On the right flank of a sewing head we need a housing that carries the thread stand and backs the moving take-up lever.

Measure outward from the flank, back from the needle's axis and up from the needle plate. The flank has two M5 threads, 42 mm back, at 195 and 235 mm height. The lever swings up and down outside the flank, its tip between 163 and 274 mm height, with its rear face 17 mm back and its thread bush 1 mm further; stay behind it.

The stand is a 12 mm rod, 390 mm tall, screwed on from below with an M6 screw, 18 mm out and 36 mm back, with its foot at 270 mm height. A knock of 20 N at its top must do no harm. An 8 mm steel block will be welded in under its foot. The head's M5 earth stud will be welded inside your front, 40 mm out, at 222 mm height. The lever's guard is held by two M4 screws to your outer side, 60 mm from the flank, 40 mm back, at 200 and 244 mm height. 200 a year.

The knock gives 20 x 390 = 7.8 N m at the rod's foot, so the roof needs support close by. I fold a box from one sheet: a front of 60 x 108 mm, with two sides and a roof bent back 42 mm. Bottom and rear stay open, so a hand can reach the screws.

DC01 folds well. The sheet is 2.7 mm thick, which gives the guard's M4 screws nearly four threads in the outer side without added nuts. The block fits between the two sides and passes the rod's moment into them.

The front stands 21 mm back, 4 mm behind the lever and 3 mm behind its bush, and forms a wall behind its path from 162 to 270 mm height. A front of 96 mm would end at 174 mm and leave the lever's tip bare for 11 mm below, so the front and sides reach 12 mm lower. Above, the roof must lie at 270 mm for the rod's foot, which leaves the tip bare for 4 mm. So a steel strip 49 mm long, 10 mm high and 2 mm thick is welded upright on the roof, right behind the front bend, and carries the wall on to 280 mm. Its weld runs along its front only, as the rod's foot begins less than 2 mm behind it.

The inner side has two 5.5 mm holes for the head's screws. The roof has a 6.6 mm hole for the rod's screw. That hole and the guard's threads are made after folding, so the bends do not shift them. The box is painted, but stays bare at the earth stud and where its inner side meets the flank; the flank's paint must come off there too, so that the earth reaches the head.

The model, in CadQuery:

```python
"""Head box. Stands behind the take-up lever and carries the thread stand's rod; z runs back from its front, x to the left (toward the flank), y up.

The origin lies on the front's outer face, 48 mm below the roof's top: 30 mm out from the flank, 21 back and 222 up.
HEAD_RIGHT and the first figure of MAST_AT count from the needle's axis, which lies 72 mm inside the flank."""

import math
import cadquery as cq

BOX_T = 2.66
CLEAR = {3: 3.4, 4: 4.5, 5: 5.5, 6: 6.6, 8: 9, 10: 11}
HEAD_RIGHT = 72
BOX_SCREWS = [(42, 195), (42, 235)]
BOX_V, BOX_SIZE, BOX_W = 21, (60, 96, 42), 222
SKIRT = 12  # front and sides reach so much lower, past the lever's lowest point
STRIP = (49, 10, 2)  # length, height and thickness; welded on the roof, behind the lever's highest point
SHIELD_SCREWS = [(40, 200), (40, 244)]
MAST_AT = (90, 36)


def polar(radius, angle, centre=(0, 0)):
    return centre[0] + radius * math.cos(math.radians(angle)), centre[1] + radius * math.sin(math.radians(angle))


def pan(length, width, height, t, sides=(0, 90, 180, 270), skirt=0):
    """A sheet on z = 0 whose edges toward the given angles are folded up, with an inside radius of one thickness; skirt lengthens it toward -y."""
    x0, x1 = -length / 2 + 2 * t * (180 in sides), length / 2 - 2 * t * (0 in sides)
    y0, y1 = -width / 2 - skirt + 2 * t * (270 in sides), width / 2 - 2 * t * (90 in sides)
    roots = {0: (x1, (y0 + y1) / 2), 180: (x0, (y0 + y1) / 2), 90: ((x0 + x1) / 2, y1), 270: ((x0 + x1) / 2, y0)}
    p = cq.Workplane("XY", origin=(x0, y0, 0)).box(x1 - x0, y1 - y0, t, centered=False)
    for side in sides:
        out = cq.Vector(*polar(1, side), 0)
        fold = (
            cq.Workplane(cq.Plane((*roots[side], 0), out, out.cross(cq.Vector(0, 0, 1))))
            .moveTo(2 * t, 2 * t)
            .lineTo(2 * t, height)
            .lineTo(t, height)
            .lineTo(t, 2 * t)
            .threePointArc(polar(t, -45, (0, 2 * t)), (0, t))
            .lineTo(0, 0)
            .threePointArc(polar(2 * t, -45, (0, 2 * t)), (2 * t, 2 * t))
            .close()
            .extrude((x1 - x0 if side % 180 else y1 - y0) / 2, both=True)
        )
        p = p.union(fold)
    return p


BOX_U = HEAD_RIGHT + BOX_SIZE[0] / 2

# the strip, right behind the front bend
strip = cq.Workplane("XY", origin=(0, BOX_SIZE[1] / 2, 2 * BOX_T)).box(*STRIP, centered=(True, False, False))

box_holes = (
    cq.Workplane("YZ", origin=(BOX_SIZE[0] / 2, 0, 0))
    .pushPoints([(w - BOX_W, v - BOX_V) for v, w in BOX_SCREWS])
    .circle(CLEAR[5] / 2)
    .extrude(-BOX_T)
)
mast_hole = (
    cq.Workplane("XZ", origin=(0, BOX_SIZE[1] / 2, 0))
    .center(BOX_U - MAST_AT[0], MAST_AT[1] - BOX_V)
    .circle(CLEAR[6] / 2)
    .extrude(BOX_T)
)
shield_holes = (
    cq.Workplane("YZ", origin=(-BOX_SIZE[0] / 2, 0, 0))
    .pushPoints([(w - BOX_W, v - BOX_V) for v, w in SHIELD_SCREWS])
    .circle(4 / 2)
    .extrude(BOX_T)
)

result = (
    pan(*BOX_SIZE, BOX_T, (0, 90, 180), SKIRT)
    .union(strip)
    .cut(box_holes)
    .cut(mast_hole)
    .cut(shield_holes)
)
```
